This carriage joins a ball nut and two rail blocks to the head of a plotter, inside a lidded channel. From the carriage's middle and the channel's underside: the blocks, 32 wide, are centred at −22.5 and +20.5 with tops at 21 mm and M3 threads, 4 deep, at 20 x 25. The 12 mm screw runs at 36.5. Its nut has a 24 mm body, 21 long, and a 40 mm flange with flats 30 apart above and below, seated at +44, with M4 screws on a 32 circle at 45°. The channel is 36 wide inside with walls up to 29, bevelled inside from 26 up to stand 39 apart at the top; the lid's skirts end at 37 and its ceiling is at 52.5. A saddle of 74 x 68 mm seats at 36, with M4 screws at (±16, ±29.5) and dowels at (0, ±29.5). Rubber stops, 14 mm in diameter, meet the nut's flange at one end and the carriage at the other, at ±14 and screw height. Loads are 1080 N along and 3.6 N m tipping. 200 a year.

Everything has to leave the channel through an 8 mm slot, so the wings are 6 mm thick with 1 mm free above and below. The core between the walls is 35 mm wide and 88 long. I mill it from 6061 plate in three set-ups, because rail seat, nut bore and wing face must agree.

The blocks lie in a seat 32.5 mm wide with 1.5 mm shoulders; they are pushed against one shoulder, and the spare 0.5 mm takes up their tolerance. Their M3 x 8 screws are sunk 10.5 mm, which puts 3.5 mm of thread into each 4 mm hole. They go in before the nut, which then partly covers two of them.

A boss 10 mm thick holds the nut. It rises to 51.5, giving 3 mm over the bore and 1 mm under the lid. Four M4 screws share the 1080 N, 270 N each. At the far end, a 6 mm wall meets the stops, slotted 15 mm wide for the screw.

CAD program (build123d, mm):

```python
"""X carriage."""

import math
from dataclasses import dataclass
from functools import cache
from build123d import *

DOWN = (0, 0, -1)
LEFT = (-1, 0, 0)
BOTH = (-1, 1)
UNDER = (Align.CENTER, Align.CENTER, Align.MAX)
LEAD_IN = 0.5  # chamfer on bores, spigots and shaft ends
PITCH = {2.5: 0.45, 3: 0.5, 4: 0.7, 5: 0.8}
CLEARANCE = {2.5: 2.9, 3: 3.4, 4: 4.5, 5: 5.5}
COUNTERBORE = {2.5: 5, 3: 6, 4: 7.5, 5: 8.8}
WIDE_BORE = {2.5: 5.3, 3: 6.5}  # the counterbores of carriages and saddles, after DIN 974
DRILL_POINT = 140
SLOT_TRAVEL = 0.3


@dataclass(frozen=True)
class Holes:
    """Like holes that enter at points and go in along way. kind: tapped, reamed, slot or plain."""
    kind: str
    d: float
    way: tuple
    points: tuple
    depth: float
    through: bool = True
    bore: float = 0  # counterbore
    sink: float = 0  # its depth
    along: tuple = ()  # the way in which a slot is longer

    @property
    def core(self):
        """The drill that goes first."""
        return {"tapped": round(self.d - PITCH.get(self.d, 0), 2), "reamed": self.d - 0.2, "slot": round(self.d - 0.2, 1), "plain": self.d}[self.kind]

    @property
    def drilled(self):
        """How deep the drill's full diameter goes."""
        return self.depth if self.through or self.kind == "plain" else self.depth + (2 * PITCH[self.d] if self.kind == "tapped" else 0.8)


def tapped(size, way, points, depth, through=False):
    return Holes("tapped", size, way, tuple(points), depth, through)


def reamed(d, way, points, depth, through=False):
    return Holes("reamed", d, way, tuple(points), depth, through)


def clearance(size, way, points, depth, sink=0, wide=False):
    bores = COUNTERBORE | WIDE_BORE if wide else COUNTERBORE
    return Holes("plain", CLEARANCE[size], way, tuple(points), depth, True, bores[size] if sink else 0, sink)


def drill(tables):
    """Takes the holes of these tables out of the part that is being built."""
    for h in tables:
        if h.kind == "slot":
            with BuildSketch(*[Plane(p, x_dir=h.along, z_dir=h.way) for p in h.points], mode=Mode.PRIVATE) as slot:
                SlotCenterToCenter(2 * SLOT_TRAVEL, h.d)
            extrude(slot.sketch, h.depth, dir=h.way, mode=Mode.SUBTRACT)
        with Locations(*[Plane(p, z_dir=-Vector(h.way)) for p in h.points]):
            if h.kind != "slot":
                Cylinder(h.d / 2, h.depth, align=UNDER, mode=Mode.SUBTRACT)
            if h.sink:
                Cylinder(h.bore / 2, h.sink, align=UNDER, mode=Mode.SUBTRACT)
            if not h.through:
                Cylinder(h.core / 2, h.drilled, align=UNDER, mode=Mode.SUBTRACT)
                with Locations((0, 0, -h.drilled)):
                    Cone(0, h.core / 2, h.core / 2 / math.tan(math.radians(DRILL_POINT / 2)), align=UNDER, mode=Mode.SUBTRACT)


def block(x, y, z, mode=Mode.ADD):
    """A box between two x, two y and two z."""
    with Locations((sum(x) / 2, sum(y) / 2, sum(z) / 2)):
        Box(abs(x[1] - x[0]), abs(y[1] - y[0]), abs(z[1] - z[0]), mode=mode)


def across(width):
    return -width / 2, width / 2


def mirrored(half):
    """A whole outline from the corners of its right half."""
    return [*half, *[(-c[0], *c[1:]) for c in reversed(half)]]


def outline(corners):
    """A face through corners (a, b), or (a, b, radius) where they are rounded."""
    with BuildSketch(mode=Mode.PRIVATE) as face:
        Polygon(*[c[:2] for c in corners], align=None)
        for a, b, radius in [c for c in corners if len(c) == 3]:
            fillet(face.vertices().sort_by_distance((a, b, 0))[0], radius)
    return face.sketch if face.faces()[0].normal_at().Z > 0 else Sketch([-face.faces()[0]])


@dataclass(frozen=True)
class Guide:
    """Miniature profile rail and its block."""
    width: float
    high: float
    waist: float
    pitch: float
    top: float  # of the block, above the rail's underside
    gap: float
    block_w: float
    block_l: float
    steel_l: float
    holes: tuple  # along, across
    deep: float


@dataclass(frozen=True)
class Spindle:
    """Rolled ball screw with its flanged nut and the bearings of its fixed end."""
    d: float
    lead: float
    nut_d: float
    nut_l: float
    flange_d: float
    flange_t: float
    flats: float
    circle: float
    journal: float
    fine: float  # pitch of the lock nut's thread
    lock: tuple  # the lock nut's flats and height
    end: float  # diameter under the coupling
    bearing: tuple  # outside, width
    spacer_d: float
    bolts: tuple  # of the nut's flange: size, length, angle from its long axis
    spare: bool  # two more holes on that axis
    channel: float  # width of the carriage's way for the screw


@dataclass(frozen=True)
class Servo:
    """Face of a servo motor, and the coupling housing that takes it."""
    frame: float
    pilot: float
    circle: float
    shaft: float
    shaft_l: float
    flange_t: float
    body_l: float
    cap_l: float
    coupling: float
    plate: tuple  # the housing's flange: wide, high, thick
    neck: tuple  # the housing's neck: wide, high
    pocket: float
    throat: float
    ties: float  # the long screws, from the middle
    window: float  # the window's screws, from the middle
    screw_l: float


@dataclass(frozen=True)
class Flag:
    """Its blade keeps a limit sensor covered all the way to the stop."""
    blade: float
    head: float
    screws: float
    at: float = 0  # from the saddle's middle


@dataclass(frozen=True)
class Stop:
    """The two polyurethane stops at each end of a driven module, and the pad of the bearing block that they sit on."""
    name: str
    d: float
    long: float
    at: tuple  # across, and above the screw's axis
    pad: tuple  # right half of its outline, from the screw's axis
    wall: float  # on the carriage, to meet them at the far end


@dataclass(frozen=True)
class Module:
    length: float  # of the body
    half: tuple  # right half of the body's section
    inside: float  # between the walls
    seat: float  # rail seat
    flange: float
    groove: float  # sensor groove, from the middle
    axis: float
    height: float
    lid: tuple  # wide, skirt, wall, corner
    lid_screws: float
    lid_lines: float
    plate_t: float
    pad: float
    foot: float
    ends: tuple  # end screws: size, y, z
    base: tuple  # base screws: size, length, sink, places
    pins: tuple  # two dowels in the floor, in a slot and a reamed hole, square the module to what carries it
    guide: Guide
    rail_l: float
    rail_screw: float
    blocks: tuple
    core: tuple  # the carriage between the walls: long, wide
    nut_at: float  # the face that the nut's flange lies on
    boss: float
    saddle: tuple  # long, wide
    saddle_screws: tuple  # size, length, sink, y, places
    wing_pin: float  # the two dowels between carriage and saddle, from the middle
    flag: Flag
    stop: Stop
    spindle: Spindle
    servo: Servo
    travel: tuple  # of the carriage's middle
    now: float


RAIL_15 = Guide(15, 10, 12.6, 40, 16, 4, 32, 42.1, 26.7, (20, 25), 4)
SCREW_12 = Spindle(12, 5, 24, 31, 40, 10, 30, 32, 8, 1, (14, 6.5), 6, (22, 7), 11.5, (4, 16, 45), True, 15)  # nut SFS1205, flange to DIN 69051; on 708 bearings
LARGE_STOP = Stop("Stop", 14, 15, (14, 0), ((11, -19.5), (21, -4), (21, 4), (13, 14)), 6)
SERVO_40 = Servo(40, 30, 46, 8, 25, 7, 70, 23, 20, (46, 40, 9), (46, 31), 26, 24, 18.8, 16.5, 12)
X_FLAG = Flag(66, 66, 44)
X = Module(
    length=416, inside=36, seat=5, flange=13, groove=27.5, axis=36.5, height=54, lid=(47, 17, 1.5, 3), lid_screws=17.5, lid_lines=8.5, plate_t=10, pad=9, foot=23,
    half=((31, 0), (31, 13), (29, 13), (29, 10.5), (26, 10.5), (26, 13), (24, 13), (24, 22), (22, 24), (22, 29), (19.5, 29), (18, 26), (18, 6.5)),
    ends=((3, 26.5, 5.5), (3, 21, 18)), base=(3, 14, 4.5, (-178, -128, -78, 78, 128, 178)), pins=((95, 13), (190, 13)),
    guide=RAIL_15, rail_l=400, rail_screw=10, blocks=(-22.5, 20.5), core=(88, 35), nut_at=44, boss=10, saddle=(74, 68), saddle_screws=(4, 25, 6.5, 29.5, (-16, 16)),
    wing_pin=29.5, flag=X_FLAG, stop=LARGE_STOP, spindle=SCREW_12, servo=SERVO_40, travel=(-120, 120), now=116)
SHOULDER = 1.5  # beside a rail and beside a guide block
SEAT_PLAY = 0.5  # rails and blocks are pushed against the shoulder at +y and tightened; the other stands this far off
WING_T = 6
WING_R = 6.2
WING_GAP = 1
BOSS_WALL, BLOCK_SCREW_L = 3, 8  # the wall over the nut, and the guide blocks' screws
DOWEL = 3
POCKET_R = 4.2


def block_top(m):
    return m.seat + m.guide.top


def guide_seat(width):
    """The two shoulders beside a rail or a block."""
    return -width / 2 - SEAT_PLAY, width / 2


def wing_top(m):
    return m.height - m.lid[1] - WING_GAP


def boss_top(m):
    return m.axis + m.spindle.nut_d / 2 + BOSS_WALL


def channel(m):
    """Width and floor of the channel in which the screw lies."""
    return m.spindle.channel, m.axis - m.spindle.channel / 2 + 0.5


def nut_seat_l(s):
    return s.nut_l - s.flange_t + 1


def block_screws(m):
    along, wide = m.guide.holes
    return [(x + a * along / 2, b * wide / 2) for x in m.blocks for a in BOTH for b in BOTH]


def nut_screws(s):
    angle = math.radians(s.bolts[2])
    return [(a * s.circle / 2 * math.cos(angle), b * s.circle / 2 * math.sin(angle)) for a in BOTH for b in BOTH]


def bore(at, way, d, depth):
    """A flat-bottomed bore with its lead-in."""
    with Locations(Plane(at, z_dir=-Vector(way))):
        Cylinder(d / 2, depth, align=UNDER, mode=Mode.SUBTRACT)
        Cone(d / 2, d / 2 + LEAD_IN, LEAD_IN, align=UNDER, mode=Mode.SUBTRACT)


def rectangle(wide, high, *corner):
    return mirrored([(wide / 2, -high / 2, *corner), (wide / 2, high / 2, *corner)])


def wing_pins(m):
    return [(0, s * m.wing_pin, wing_top(m)) for s in BOTH]


def carriage_holes(m):
    size, _, _, y, places = m.saddle_screws
    top = wing_top(m)
    return {"blocks": clearance(3, DOWN, [(a, b, top) for a, b in block_screws(m)], top - block_top(m), top - block_top(m) + m.guide.deep - 0.5 - BLOCK_SCREW_L, wide=True),
            "saddle": tapped(size, DOWN, [(x, s * y, top) for x in places for s in BOTH], WING_T, True),
            "dowels": reamed(DOWEL, DOWN, wing_pins(m), WING_T, True),
            "nut": tapped(m.spindle.bolts[0], LEFT, [(m.nut_at, b, m.axis + c) for b, c in nut_screws(m.spindle)], m.boss - 2.5)}


def boss_w(m):
    return m.spindle.flange_d


def carriage_corners(m):
    """The wings are as long as the saddle; a longer core stands out at both ends."""
    long, wide, (wing, span) = m.core[0], boss_w(m), m.saddle
    if long == wing:
        return rectangle(wing, span)
    half = [(wing / 2, span / 2), (wing / 2, wide / 2, WING_R), (long / 2, wide / 2)]
    return mirrored([*half, *[(c[0], -c[1], *c[2:]) for c in reversed(half)]])


def flange_room(m):
    """Half the width and the floor of the recess that takes the nut's flange in a long carriage."""
    return m.spindle.flange_d / 2 + 0.5, m.axis - m.spindle.flats / 2 - 0.5


def carriage(m):
    top, end, back = wing_top(m), m.core[0] / 2, m.nut_at - m.boss
    wide, floor = channel(m)
    with BuildPart() as part:
        block(across(m.core[0]), across(m.core[1]), (block_top(m) - SHOULDER, top))
        extrude(Plane.XY.offset(top) * outline(carriage_corners(m)), -WING_T)
        block((back, m.nut_at), across(boss_w(m)), (top, boss_top(m)))
        if m.stop.wall:
            block((-end, m.stop.wall - end), across(boss_w(m)), (top, boss_top(m)))
        if m.nut_at < end:
            half, low = flange_room(m)
            extrude(Plane.YZ.offset(m.nut_at) * outline(mirrored([(half, low, POCKET_R), (half, top)])), end - m.nut_at, mode=Mode.SUBTRACT)
        block(across(m.core[0]), guide_seat(m.guide.block_w), (block_top(m) - SHOULDER, block_top(m)), Mode.SUBTRACT)
        extrude(Plane.XY.offset(floor) * outline([(-end - 1, -wide / 2), (back, -wide / 2, POCKET_R), (back, wide / 2, POCKET_R), (-end - 1, wide / 2)]), boss_top(m) - floor, mode=Mode.SUBTRACT)
        bore((m.nut_at, 0, m.axis), LEFT, m.spindle.nut_d, nut_seat_l(m.spindle))
        drill(carriage_holes(m).values())
    return part.part


@cache
def make_x_carriage():
    return carriage(X)


result = make_x_carriage()
```
